Four of a drone's arms each carry a landing leg, which this part hangs from the arm's tube. Datum: the tube's axis at the part's middle; x outward along the arm, z up.

- Arm tube: octagonal, 22 wide, 30 high, bevels 6, corners rounded to 3.4, with a thin carbon wall.
- Two upper clamp halves lie over the tube at x = ±11.5. Their undersides are at z = 0.1, and their M3 screws come down at y = ±17.7.
- Leg: carbon tube, 16 mm outside, leaning outward by 16°. Its axis passes through x = 3, z = −29.
- The foot touches the ground at x = 67, z = −274, and takes 140 N upward in a hard landing.
- A broken leg must be replaceable without removing the part.
- Wet grass and mud. 240 a year.

The leg pushes at an angle on a thin tube, so the part has a long saddle above and a deep socket below, milled from 6061-T6 in one piece and anodised.

The saddle is 30 mm long and follows the octagon's lower half. Four M3 threads, 7 mm deep, take the upper halves' screws. Its faces lie at z = −0.1, so the clamp closes by 0.2 mm before metal meets metal.

The underside is cut square to the leg. From it stands a socket 20 mm across and 27 long, with a 16.1 mm bore 29 mm deep. A slit lug with one M3 screw grips the leg, so a broken one pulls out after one screw is loosened.

At the socket's root the landing gives 140 × 64 mm = 9 N m. The ring there has a modulus of 456 mm³, so the stress is 20 MPa.

CAD program (CadQuery, mm):

```python
"""Leg bracket."""

import cadquery as cq

M3 = 3
M3_CORE = 2.5
M3_CLEAR = 3.4
TAP_RUNOUT = 0.9  # blind M3
LEAD_IN = 0.5
CORNER = 3.4  # inside corners of milled fittings
TUBE_W, TUBE_H, TUBE_BEVEL = 22, 30, 6
SOCKET_PLAY = 0.05  # a side, taken up by the pinch screw
CLAMP_EAR = 21
CLAMP_SPLIT = 0.1
CLAMP_SCREW_Y = 17.7
SLIT = 1
SLIT_SAW_R = 25
LEG_CLAMP_PITCH = 23
LEG_SPLAY = 16
LEG_D = 16
LEG_ROOT = (3, 0, -29)
SADDLE_L, SADDLE_EAR, SADDLE_WAIST, SADDLE_WAIST_Z, SADDLE_THREAD = 30, -12, 12, -22, 7
LEG_SOCKET_D, LEG_SOCKET_L, LEG_SOCKET_DEPTH = 20, 27, 29
LEG_LUG_HALF, LEG_LUG_OUT, LEG_PINCH = 5, 17, (13.4, 20)


def grid(x_pitch, y_pitch, at=(0, 0)):
    return [(at[0] + a * x_pitch / 2, at[1] + b * y_pitch / 2) for a in (-1, 1) for b in (-1, 1)]


def mirrored(half):
    """A closed outline from its right half."""
    return [*half, *[(-u, v) for u, v in reversed(half)]]


def pinch_cut(at, half, saw_at):
    """A slit in the plane y = 0 and the M3 screw across it: clear on +y, tapped on -y."""
    slit = cq.Workplane("XZ").moveTo(*saw_at).circle(SLIT_SAW_R).extrude(SLIT / 2, both=True)
    thread = cq.Workplane("XZ").moveTo(*at).circle(M3 / 2).extrude(half + 1)
    clear = cq.Workplane("XZ").moveTo(*at).circle(M3_CLEAR / 2).extrude(-(half + 1))
    return slit.union(thread).union(clear)


def tapped(depth):
    """A blind M3 hole, from z = 0 down."""
    drilled = depth + TAP_RUNOUT
    return (
        cq.Workplane("XZ")
        .polyline([(0, 0), (0, -drilled - 0.3 * M3_CORE), (M3_CORE / 2, -drilled), (M3_CORE / 2, -depth), (M3 / 2, -depth), (M3 / 2, 0)])
        .close()
        .revolve(360, (0, 0), (0, 1))
    )


SADDLE_HOLES = grid(LEG_CLAMP_PITCH, 2 * CLAMP_SCREW_Y)
LEG_AXIS = cq.Location(LEG_ROOT) * cq.Location((0, 0, 0), (0, 1, 0), -LEG_SPLAY)  # the leg runs along its -z
LEG_END = LEG_AXIS * cq.Location((0, 0, -LEG_SOCKET_L)) * cq.Location((0, 0, 0), (1, 0, 0), 180)
LEG_SCREW = (LEG_AXIS * cq.Location((-LEG_PINCH[0], 0, -LEG_PINCH[1]))).toTuple()[0]
LEG_SAW = (LEG_AXIS * cq.Location((-LEG_LUG_OUT - 8, 0, -LEG_PINCH[1] - 2))).toTuple()[0]

tube = (
    cq.Workplane("YZ")
    .rect(TUBE_W, TUBE_H)
    .extrude(SADDLE_L, both=True)
    .edges("|X")
    .chamfer(TUBE_BEVEL)
    .edges("|X")
    .fillet(CORNER)
)

saddle = (
    cq.Workplane("YZ")
    .polyline(mirrored([(SADDLE_WAIST, -40), (SADDLE_WAIST, SADDLE_WAIST_Z), (CLAMP_EAR, SADDLE_EAR), (CLAMP_EAR, -CLAMP_SPLIT)]))
    .close()
    .extrude(SADDLE_L / 2, both=True)
    .edges("|X")
    .edges(cq.selectors.BoxSelector((-1, -SADDLE_WAIST - 1, SADDLE_WAIST_Z - 0.1), (1, SADDLE_WAIST + 1, SADDLE_WAIST_Z + 0.1)))
    .fillet(5)
    .cut(tube)
    .cut(cq.Workplane(cq.Plane(LEG_AXIS)).rect(100, 100).extrude(-50))  # the underside is square to the leg
)

socket = (
    cq.Workplane("XY")
    .circle(LEG_SOCKET_D / 2)
    .extrude(-LEG_SOCKET_L)
    .union(cq.Workplane("XY").center(-LEG_LUG_OUT / 2, 0).rect(LEG_LUG_OUT, 2 * LEG_LUG_HALF).extrude(-LEG_SOCKET_L))
    .edges("|Z")
    .edges(cq.selectors.BoxSelector((-LEG_LUG_OUT + 1, -LEG_SOCKET_D, -LEG_SOCKET_L), (-1, LEG_SOCKET_D, 0)))
    .fillet(CORNER)
)

bracket = (
    saddle.union(cq.Workplane(obj=socket.val().moved(LEG_AXIS)))
    .copyWorkplane(cq.Workplane(cq.Plane(LEG_END)))
    .pushPoints([(0, 0)])
    .cskHole(LEG_D + 2 * SOCKET_PLAY, LEG_D + 2 * (SOCKET_PLAY + LEAD_IN), 90, depth=LEG_SOCKET_DEPTH)
)
for x, y in SADDLE_HOLES:
    bracket = bracket.cut(tapped(SADDLE_THREAD).translate((x, y, -CLAMP_SPLIT)))

result = bracket.cut(pinch_cut((LEG_SCREW[0], LEG_SCREW[2]), LEG_LUG_HALF + 2, (LEG_SAW[0], LEG_SAW[2])))
```
